Each end of a servo rotor needs a place for balancing weight and a stop for the magnets. One part serves both ends, so 10,000 are needed a year.

Datum: the end face of the magnet core.
- Core: 71 mm across. Magnet tiles are glued round it, from 35.55 to 39 mm radius, and a bandage brings them to 79 mm diameter.
- Shaft seat: 32.035 mm across. At one end a shaft collar, 38 mm across, begins 6 mm from the datum and takes the push when the parts are fitted hot.
- The stator's bore is 80 mm, and the nearest fixed part along the axis is 27 mm away.
- Balancing is done by adding putty, which must stay put at 3000 rpm.

The disc is 77 mm across. It covers most of the tiles' end faces and stays inside the 79 mm bandage, so it never comes nearest to the stator.

It is 8 mm thick, with a recess 2 mm deep and 68 mm across in its outer face. Speed throws the putty outwards, against the recess's rim, which is 4.5 mm thick. The recess also leaves 6 mm of bore, so the shaft collar enters it and bears on its floor. The same disc, turned round, fits the other end.

The 32 mm bore is ground and shrinks onto the shaft with 0.035 mm, with chamfers to lead it on. The disc carries little load, so I turn it from free-cutting steel tube and part it off. Steel beside the magnets draws off a little of their flux at the ends, which I accept for a simple, stiff part.

The part in CadQuery (millimetres):

```python
"""Balance disc."""

import cadquery as cq

LEAD_IN = 0.5
CORE_BORE = 32
DISC = (77, 8)
DISC_RECESS = (34, 2)  # its rim holds the balancing putty: radius, depth

r, t = DISC[0] / 2, DISC[1]
disc = (
    cq.Workplane("XY")
    .circle(r)
    .extrude(t)
    .faces(">Z")
    .chamfer(LEAD_IN)
    .faces(">Z")
    .workplane()
    .cboreHole(CORE_BORE, 2 * DISC_RECESS[0], DISC_RECESS[1])
    .edges(cq.selectors.RadiusNthSelector(0))
    .chamfer(LEAD_IN)
)

result = disc
```
